Six of these hold a three-pole miniature circuit breaker together, so 1,800,000 are needed a year. Each passes through six plastic half-shells, in holes 2.29 mm wide at their narrowest, and clamps them between the floors of two 4.2 mm wide wells that lie 51.6 mm apart; the wells are 1.2 mm deep and nothing may stand out of them. It is closed after the poles have been adjusted, must not crush the plastic, and must keep the seams shut against the gas of a 15 kA fault, whose pressure is still to be measured.

A long, straight grip of 51.6 mm and soft shells both point to a tube. It is sawn from brass C260, 2.2 mm outside with a 0.3 mm wall, and nickel plated. The thin rim can be rolled outward with little force, while a solid rivet of the same diameter would have to be upset and would press harder on the plastic.

The outside leaves 0.09 mm in the tightest part of the holes. Each flare is 3.0 mm across, so it has 0.6 mm round it in the well and ends 0.9 mm below the case's side. It bears on a ring of only about 3 mm² (π/4 × (3.0² − 2.29²)).

Flaring takes the rim from 0.95 mm mean radius to 1.5 mm, a stretch of 58% (1.5 / 0.95 = 1.58). Even soft C260 breaks at about 65% in a tensile test. A flare of 3.6 mm would bear on about 6 mm², but it needs a stretch of nearly 90% and is likely to split. The ends still need soft tube, and both splitting and the smaller ring's pressure on the plastic are to be tested.

The part in CadQuery (millimetres):

```python
"""Rivet."""

import cadquery as cq

POLES = 3
MODULE = 18
SIDE = MODULE / 2
RIVET_D, RIVET_WALL, WELL = 2.2, 0.3, 1.2


def turned(profile):
    return cq.Workplane("XZ").polyline(profile).close().revolve(360, (0, 0, 0), (0, 1, 0))


r, end = RIVET_D / 2, POLES * SIDE - WELL
half = [(r, end), (1.5, end), (1.5, end + RIVET_WALL), (r, end + RIVET_WALL), (r - RIVET_WALL, end)]

result = turned(half + [(x, -z) for x, z in half[::-1]])
```
